- Crossbeam of a gluing machine: guides a head sideways over 500 mm and houses that axis's motor. 300 a year.
- Datum: rear lower edge, mid-length; x forward, y along, z up.
- Columns: inner faces at y ±320. M5 screws enter each end at (x, z) = (12, 93), (88, 93), (12, 7), (56, 93), (56, 7); 4 mm dowels at (75.5, 24) and (75.5, 73).
- Two 12 mm guide rails, 630 long, M3 every 25, on a face at x 86, heights z 18.5 and 72.5.
- NEMA 23 motor, 56 long: axis y −285, z 45.5, flange at x 64, shaft forward. Idler 570 further along. The 15 mm belt runs between the rails.
- Load: head of about 8 kg, 2 kg of it 155 in front of the beam; belt thrust 60 N, peak 120 N.
- Motor must be replaceable in place. Cables enter at the left end (y −320) and leave through the top.
- Also screwed on: the cable chain's fixed end, two M4 in the top at (x, y) = (22, −43) and (32, −43); a hose union, M3 in the top at (22, −212); between the rails, the home sensor, two M3 at (y, z) = (−262.5, 43.5) and (−245.5, 43.5) with its lead's hole at (−226, 41), and the idler's fork, two M4 at (311, 40.5) and (311, 50.5); two earth tags, M4 from inside at (−209, 33.5) and (−193, 33.5); a lid over the motor's way in, four M3 in the rear at y −313 and −182, z 10.5 and 80.5.

Rails, belt trough and motor space all run the full length, so one extruded section can hold them. At 300 a year a die pays, and 6063 extrudes well with a closed chamber.

The section is 100 mm high and 98 deep. Its open front carries the rail seats either side of a 34 mm trough, with a 2 mm shoulder that aligns the upper rail. Behind the trough's 6 mm floor lies the chamber, which leaves 2 mm behind the motor. A 135 × 60 opening milled in the rear wall lets the motor in and out.

Roof and floor are 7 mm thick over much of the chamber and 13 where the end screws need thread. Taking just two strips 6 × 80 mm, 94 apart, I is 2.1 × 10⁶ mm⁴, and 80 N at mid-span droops 0.003 mm. The opening leaves both strips whole.

The ends are tapped M5 and dowelled. A 22 mm hole in the roof lets the cables out.

The part in CadQuery (millimetres):

```python
"""Beam. Extrusion: rails and belt lie in its open front, the motor in the chamber behind.

Drawn in the X axis's frame: x along the beam, y up, z forward. Its origin lies on the motor's axis at the flange,
which is (64, -285, 45.5) from the brief's datum. X_SEAT, the beam's faces and the places of end screws, dowels,
cable outlet, chain and hose union count from the machine's origin, 20 behind that datum and 393 below it.
"""

import cadquery as cq

CLEAR = {3: 3.4, 4: 4.5, 5: 5.5, 6: 6.6, 8: 9}
DOWEL_TIGHT = 3.98
DOWEL_DEPTH = 6.5
BASE_HALF = 320
MOTOR_HOLES = 47.14
MOTOR_PILOT = 38.1
MOTOR_THREAD = 10
TROUGH_Z, TROUGH_HALF, SHOULDER_H = 6, 17, 2
CARRIAGE_Z = 35
FORK_SCREWS = [(26, -5), (26, 5)]
SENSOR_Y = -2
SENSOR_LEAD_Y = -4.5
SENSOR_HOLE = 7
OVERTRAVEL = 4  # from each end of the 500 working stroke to where the carriage meets its stop; the home sensor is centred on the carriage's place at the stop by the motor
GUIDE_WIDTH, GUIDE_PITCH, GUIDE_TOP = 12, 25, 13  # mini rail 12
RAILS, RAIL_L = (-27, 27), 630
CENTRES = 570
CARRIAGE_AT, ENDS = 35, (-OVERTRAVEL, 500 + OVERTRAVEL)
SENSOR_LEAD_X = 59
BEAM_Z, BEAM_TOP, BEAM_REAR, BEAM_FRONT, BEAM_WALL = 393, 493, 20, 118, 6
BEAM_SCREWS = [(32, 486), (108, 486), (32, 400)]
BEAM_INNER_SCREWS = [(76, 486), (76, 400)]  # their heads bear on the column's inner wall
BEAM_DOWELS = [(95.5, 417), (95.5, 466)]
X_SEAT = (84, -CENTRES / 2, 438.5)
HATCH_WAY = (135, 60)
HATCH_AT = (37.5, 0)
BEAM_OUTLET = (54, -85)
BEAM_OUTLET_D = 22
BEAM_ROOF = 7
BEAM_EARTHS = {"to column": (76, -12), "bridge": (92, -12)}  # behind the hatch, in the X axis's frame
CHAIN_X = 47
CHAIN_Y = -30
CHAIN_SCREW_X, CHAIN_SCREW_Y = (CHAIN_X - 5, CHAIN_X + 5), -13  # y from an end's pin
REDUCER_AT = (31, -212)
REDUCER_EAR = 11
CHAIN_SCREWS = [(x, CHAIN_Y + CHAIN_SCREW_Y) for x in CHAIN_SCREW_X]


def drill(body, places, d, depth):
    """Holes in a body from places on a workplane, along its normal."""
    return body.cut(places.circle(d / 2).extrude(depth))


low, high, rear, front = BEAM_Z - X_SEAT[2], BEAM_TOP - X_SEAT[2], BEAM_REAR - X_SEAT[0], BEAM_FRONT - X_SEAT[0]
seat, start, shoulder = CARRIAGE_Z - GUIDE_TOP, -BASE_HALF - X_SEAT[1], RAILS[1] - GUIDE_WIDTH / 2
section = [
    (low, rear), (high, rear), (high, front), (high - 6.5, front), (high - 6.5, 30), (41.5, 30), (41.5, seat),
    (shoulder, seat), (shoulder, seat + SHOULDER_H), (TROUGH_HALF, seat + SHOULDER_H),
    (TROUGH_HALF, TROUGH_Z), (-TROUGH_HALF, TROUGH_Z), (-TROUGH_HALF, seat),
    (low + 4, seat), (low + 4, front), (low, front),
]
chamber = [
    (low + 13, rear + BEAM_WALL), (high - 13, rear + BEAM_WALL), (high - 13, rear + 18), (high - 7, rear + 18),
    (high - 7, -14), (high - 13, -14), (high - 13, 0),
    (low + 13, 0), (low + 13, -14), (low + 7, -14), (low + 7, rear + 18), (low + 13, rear + 18),
]

# extrusion
trough_corners = cq.selectors.BoxSelector(
    (0, -TROUGH_HALF - 1, TROUGH_Z - 1), (CENTRES, TROUGH_HALF + 1, TROUGH_Z + 1)
)
beam = (
    cq.Workplane("YZ", origin=(start, 0, 0))
    .polyline(section).close().extrude(2 * BASE_HALF)
    .edges("|X and <Z").fillet(2)
    .edges("|X and >Z and (<Y or >Y)").fillet(1)
    .edges(trough_corners).fillet(1)
)
beam = beam.cut(
    cq.Workplane("YZ", origin=(start, 0, 0))
    .polyline(chamber).close().extrude(2 * BASE_HALF)
    .edges("|X").fillet(2)
)
for y0, y1 in ((33, high - 7), (low + 6, -32)):
    beam = beam.cut(
        cq.Workplane("YZ", origin=(start, (y0 + y1) / 2, 10))
        .rect(y1 - y0, 10).extrude(2 * BASE_HALF)
        .edges("|X").fillet(2)
    )

# motor (NEMA 23 mount), rails, idler fork and sensor
rail_x = CARRIAGE_AT + sum(ENDS) / 2
rail_count = (RAIL_L - 10) // GUIDE_PITCH + 1
sensor_x = CARRIAGE_AT + ENDS[0]
beam = drill(beam, cq.Workplane("XY"), MOTOR_PILOT + 0.1, CARRIAGE_Z)
beam = drill(beam, cq.Workplane("XY").rarray(MOTOR_HOLES, MOTOR_HOLES, 2, 2), 4, MOTOR_THREAD)
beam = drill(
    beam,
    cq.Workplane("XY", origin=(rail_x, 0, seat)).rarray(GUIDE_PITCH, RAILS[1] - RAILS[0], rail_count, 2),
    3, -9,
)
beam = drill(beam, cq.Workplane("XY").pushPoints([(CENTRES + x, y) for x, y in FORK_SCREWS]), 4, TROUGH_Z)
beam = drill(beam, cq.Workplane("XY", origin=(sensor_x, SENSOR_Y, 0)).rarray(17, 1, 2, 1), 3, TROUGH_Z)
beam = drill(beam, cq.Workplane("XY", origin=(SENSOR_LEAD_X, SENSOR_LEAD_Y, 0)), SENSOR_HOLE, TROUGH_Z)

# the motor's holes are tapped from the front
beam = drill(
    beam,
    cq.Workplane("XY", origin=(0, 0, MOTOR_THREAD)).rarray(MOTOR_HOLES, MOTOR_HOLES, 2, 2),
    CLEAR[4], seat,
)

# the motor goes in from behind
hatch = cq.Workplane("XY", origin=(*HATCH_AT, rear))
beam = beam.cut(hatch.rect(*HATCH_WAY).extrude(7).edges("|Z").fillet(5.5))
beam = drill(beam, cq.Workplane("XY", origin=(*HATCH_AT, rear)).rarray(131, 70, 2, 2), 3, 7)

# ends
for u, way in ((start, 1), (start + 2 * BASE_HALF, -1)):
    for points, d, depth in ((BEAM_SCREWS + BEAM_INNER_SCREWS, 5, 14), (BEAM_DOWELS, DOWEL_TIGHT, DOWEL_DEPTH)):
        places = [(z - X_SEAT[2], x - X_SEAT[0]) for x, z in points]
        beam = drill(beam, cq.Workplane("YZ", origin=(u, 0, 0)).pushPoints(places), d, way * depth)

beam = drill(beam, cq.Workplane("XY").pushPoints(list(BEAM_EARTHS.values())), 4, TROUGH_Z)

# roof
roof = cq.Workplane("XZ", origin=(0, high, 0))
beam = drill(beam, roof.pushPoints([(y - X_SEAT[1], x - X_SEAT[0]) for x, y in CHAIN_SCREWS]), 4, 13)
reducer_screw = (REDUCER_AT[1] - X_SEAT[1], REDUCER_AT[0] + REDUCER_EAR - X_SEAT[0])
beam = drill(beam, cq.Workplane("XZ", origin=(0, high, 0)).pushPoints([reducer_screw]), 3, 9)
outlet = (BEAM_OUTLET[1] - X_SEAT[1], BEAM_OUTLET[0] - X_SEAT[0])
beam = drill(
    beam, cq.Workplane("XZ", origin=(0, high, 0)).pushPoints([outlet]), BEAM_OUTLET_D, BEAM_ROOF + 1
)  # cables into the chain

result = beam
```
